This part guides workpieces along a small classroom conveyor and ties its two end supports together. Datum: lane centre, mid-length, top of the cords; x along the lane, +y to the rear.

- Workpieces: 40 mm across, 25 high, up to 200 g, on two 4 mm cords at y ±8. The return run's top is at z −24.
- Supports: cheeks with inner faces at y ±22, starting at x ±102.5. M3 screws come through them at x ±109.5, z −23.5. The cords pull the supports together with about 80 N.
- Chute: centred on x 61.5, to the front, 44.5 wide, sloping 29°. Its underside needs carrying; that plane passes y −14.8, z −4.3.
- Gate module, rear: a 4 mm pin at x 64 and an M4 screw at x 80, both at y 29.5, on a face at z 9.5; also an M3 post hanging from x 10.6, y 16.
- Sensor block: M4 at x −48, y −29.5, same height. Other accessories use M4 at 16 mm pitch.

Dry room, 600 a year.

Guiding, spacing and carrying can all come from one sheet, so I fold a hat section from 1.5 mm 304, laser cut first. The walls stand 41 mm apart inside, half a millimetre clear of a workpiece on each side. The floor lies 0.3 mm under the cords: they run free when empty and are supported when loaded.

The flanges reach y ±35 and carry the M4 holes at 16 mm pitch, thirteen behind and six in front. The front wall is left out for 113 mm around the chute. Over 48 mm of that the floor is cut back to y −13, clear of a tipping workpiece, and a 36 mm wide ledge is bent down at 29° to carry the chute.

At each end the floor runs on into two tabs that drop between the cheeks. They have 0.2 mm of side play, chamfered tips to find their way in, and 4.2 mm holes for M3 clinch nuts. The body is 204 mm long, 0.5 mm short of each support. The post's seat is a 4.2 mm hole in the floor. Its edge lies only 0.9 mm from the start of the rear wall's bend, where two thicknesses, 3 mm, are the usual least; cut to size before folding, it would be pulled out of round and the post might not hold. So the laser cuts only a 2 mm pilot there, which is drilled and reamed to 4.2 mm after folding, before the post is pressed in; that is one more operation on each part. The model shows the finished hole, so the flat pattern for the laser gets the pilot in its place.

The model, in FreeCAD:

```python
"""Belt channel. Its origin is at lane centre and mid-length on the floor's underside, 5.8 mm below the top of the cords."""

import FreeCAD as App
import Part
from FreeCAD import Vector
from math import acos, cos, radians, sin, tan

CLEAR = {3: 3.4, 4: 4.3}  # clearance holes by thread
CLINCH_D = 4.2
PLATE_T = 20
SHEET, THICK = 1.5, 2.5
RELIEF_PAST = 1
CONVEYOR_X, CONVEYOR_L, LANE_Y = -5, 303, 135
SUPPORT_L = 49
SUPPORT_W = 49
AXLE_H = 51
TAB_SCREW_IN, TAB_SCREW_H = 7, 41.5
INNER = SUPPORT_W / 2 - THICK
AXLE_Z = PLATE_T + AXLE_H
CORD_D = 4
CORD_PITCH_D = 24
BELT_Z = AXLE_Z + (CORD_PITCH_D + CORD_D) / 2
END_PLAY, TAB_PLAY = 0.5, 0.2  # between the channel and each cheek, along and across
CHANNEL_X, CHANNEL_L = CONVEYOR_X + CONVEYOR_L / 2, CONVEYOR_L - 2 * (SUPPORT_L + END_PLAY)
CORD_GAP = 0.3  # the cords run clear of the floor until a workpiece weighs on them
CHANNEL_Z = BELT_Z - CORD_D - CORD_GAP - SHEET
CHANNEL_H, FLANGE_OUT = 15 + CORD_GAP, 35
RAIL_HOLE_OUT, RAIL_PITCH, RAIL_HOLE_COUNT = 29.5, 16, 13
RAIL_HOLES = [RAIL_PITCH * (k - (RAIL_HOLE_COUNT - 1) / 2) for k in range(RAIL_HOLE_COUNT)]
GAP_FROM, GAP_TO = 122 - CHANNEL_X, 235 - CHANNEL_X
FRONT_RAIL_HOLES = [x for x in RAIL_HOLES if not GAP_FROM - CLEAR[4] < x < GAP_TO + CLEAR[4]]
FLOOR_HALF = INNER - 2 * SHEET - RELIEF_PAST
TAB_W, TAB_DROP, TAB_OUT, TAB_LEAD_IN = 10, 24, INNER - TAB_PLAY, 2
TAB_X, TAB_HOLE_Z = CONVEYOR_L / 2 - SUPPORT_L + TAB_SCREW_IN, PLATE_T + TAB_SCREW_H - CHANNEL_Z
GATE_X = CHANNEL_X + RAIL_HOLES[10]
CRANK_R = 8
CRANK_ANGLE = -30
PAST_CENTRE = 0.7
CRANK = (CRANK_R * cos(radians(CRANK_ANGLE)), CRANK_R * sin(radians(CRANK_ANGLE)))
KNEE_X = CRANK[0] + PAST_CENTRE
SHELF_POST_Y = -13.5
SOLENOID_L = 50
COLLAR_AT = 6
SPRING_FITTED = 30
SOLENOID_X = KNEE_X - COLLAR_AT - SPRING_FITTED
SHELF_POST = (SOLENOID_X - SOLENOID_L / 2, SHELF_POST_Y)
SHELF_POST_SEAT = (GATE_X + SHELF_POST[0] - CHANNEL_X, RAIL_HOLE_OUT + SHELF_POST_Y)  # the same place on the channel
CHUTE_X = 208
CHUTE_SLOPE = 29
CHUTE_Y, CHUTE_Z = 13, PLATE_T + 2 * SHEET  # a point on top of the chute's floor, at its lower end
LEDGE_W, LEDGE_L = 36, 11  # bent down from the channel's floor, it carries the chute's top end
MOUTH_W, MOUTH_Y = 48, -13  # the floor is cut back here, clear of the tipping workpiece
LEDGE_Y = CHUTE_Y + (CHANNEL_Z + SHEET - CHUTE_Z + SHEET / cos(radians(CHUTE_SLOPE))) / tan(radians(CHUTE_SLOPE)) - LANE_Y
STANDOFF_D = 4.2


def rounded(corners):
    """A face through corners (x, y, r), rounded where r is not 0."""
    points = [Vector(c[0], c[1], 0) for c in corners]
    ends = []
    for k, (corner, p) in enumerate(zip(corners, points)):
        r = corner[2]
        if not r:
            ends.append((p, None, p))
            continue
        a, b = (points[k - 1] - p).normalize(), (points[(k + 1) % len(points)] - p).normalize()
        half = acos(a.dot(b)) / 2
        ends.append((p + a * (r / tan(half)), p + (a + b).normalize() * (r / sin(half) - r), p + b * (r / tan(half))))
    edges = []
    for (start, middle, end), following in zip(ends, ends[1:] + ends[:1]):
        if middle is not None:
            edges.append(Part.Arc(start, middle, end).toShape())
        if (following[0] - end).Length > 1e-6:
            edges.append(Part.LineSegment(end, following[0]).toShape())
    return Part.Face(Part.Wire(edges))


def beside(line, t):
    """The line that runs t to the left of a line of corners (x, y, r), with concentric radii."""
    points = [Vector(c[0], c[1], 0) for c in line]
    lefts = [Vector(0, 0, 1).cross((b - a).normalize()) for a, b in zip(points, points[1:])]
    out = []
    for corner, p, a, b in zip(line, points, lefts[:1] + lefts, lefts + lefts[-1:]):
        q = p + (a + b) * (t / (1 + a.dot(b)))
        out.append((q.x, q.y, corner[2] and corner[2] + (-t if a.cross(b).z > 0 else t)))
    return out


def wall(line, t):
    """Corners of a wall of thickness t that lies to the left of the line."""
    return line + beside(line, t)[::-1]


def folded(points, t):
    """Section of sheet that lies to the left of the points and is bent at each of them."""
    turns = [(b[0] - a[0]) * (c[1] - b[1]) - (b[1] - a[1]) * (c[0] - b[0]) for a, b, c in zip(points, points[1:], points[2:])]
    radii = [0, *(2 * t if turn > 0 else t for turn in turns), 0]
    return rounded(wall([(*p, r) for p, r in zip(points, radii)], t))


def both_sides(half):
    """A line and its mirror image in x, from left to right."""
    return [(-c[0], *c[1:]) for c in half[::-1]] + half


def along_x(section, x, length):
    """The section stood up in the YZ plane and extruded to a length centred on x."""
    section.Placement = App.Placement(Vector(x - length / 2, 0, 0), App.Rotation(Vector(1, 1, 1), 120))
    return section.extrude(Vector(length, 0, 0))


part = along_x(folded(both_sides([(INNER, 0), (INNER, CHANNEL_H - SHEET), (FLANGE_OUT, CHANNEL_H - SHEET)]), SHEET), 0, CHANNEL_L)

# the way out to the chute
part = part.cut(Part.makeBox(GAP_TO - GAP_FROM, FLANGE_OUT, CHANNEL_H, Vector(GAP_FROM, -FLOOR_HALF - FLANGE_OUT, 0)))

floor_l = 2 * TAB_X + TAB_W
part = part.fuse(Part.makeBox(floor_l, 2 * FLOOR_HALF, SHEET, Vector(-floor_l / 2, -FLOOR_HALF, 0))).removeSplitter()
part = part.cut(Part.makeBox(MOUTH_W, FLOOR_HALF, SHEET, Vector(CHUTE_X - CHANNEL_X - MOUTH_W / 2, MOUTH_Y - FLOOR_HALF, 0)))

# the chute's ledge
tip = (LEDGE_Y - LEDGE_L * cos(radians(CHUTE_SLOPE)), SHEET - LEDGE_L * sin(radians(CHUTE_SLOPE)))
ledge = along_x(folded([(0, SHEET), (LEDGE_Y, SHEET), tip], SHEET), CHUTE_X - CHANNEL_X, LEDGE_W)
part = part.fuse(ledge).removeSplitter()

for x in (-TAB_X, TAB_X):
    tabs = along_x(folded(both_sides([(TAB_OUT - SHEET, 0), (TAB_OUT - SHEET, -TAB_DROP)]), SHEET), x, TAB_W)
    part = part.fuse(tabs).removeSplitter()
tab_corners = [e for e in part.Edges if e.CenterOfMass.z < -TAB_DROP + 0.01 and abs(e.Length - SHEET) < 0.01]
part = part.makeChamfer(TAB_LEAD_IN, tab_corners)

holes = [Part.makeCylinder(CLINCH_D / 2, 2 * INNER, Vector(x, -INNER, TAB_HOLE_Z), Vector(0, 1, 0)) for x in (-TAB_X, TAB_X)]
for x, y in [(x, RAIL_HOLE_OUT) for x in RAIL_HOLES] + [(x, -RAIL_HOLE_OUT) for x in FRONT_RAIL_HOLES]:
    holes.append(Part.makeCylinder(CLEAR[4] / 2, CHANNEL_H, Vector(x, y, 0)))
# finished size; laser cut as a 2 mm pilot, drilled and reamed after folding
holes.append(Part.makeCylinder(STANDOFF_D / 2, SHEET, Vector(*SHELF_POST_SEAT, 0)))

result = part.cut(holes).removeSplitter()
Part.show(result)
```
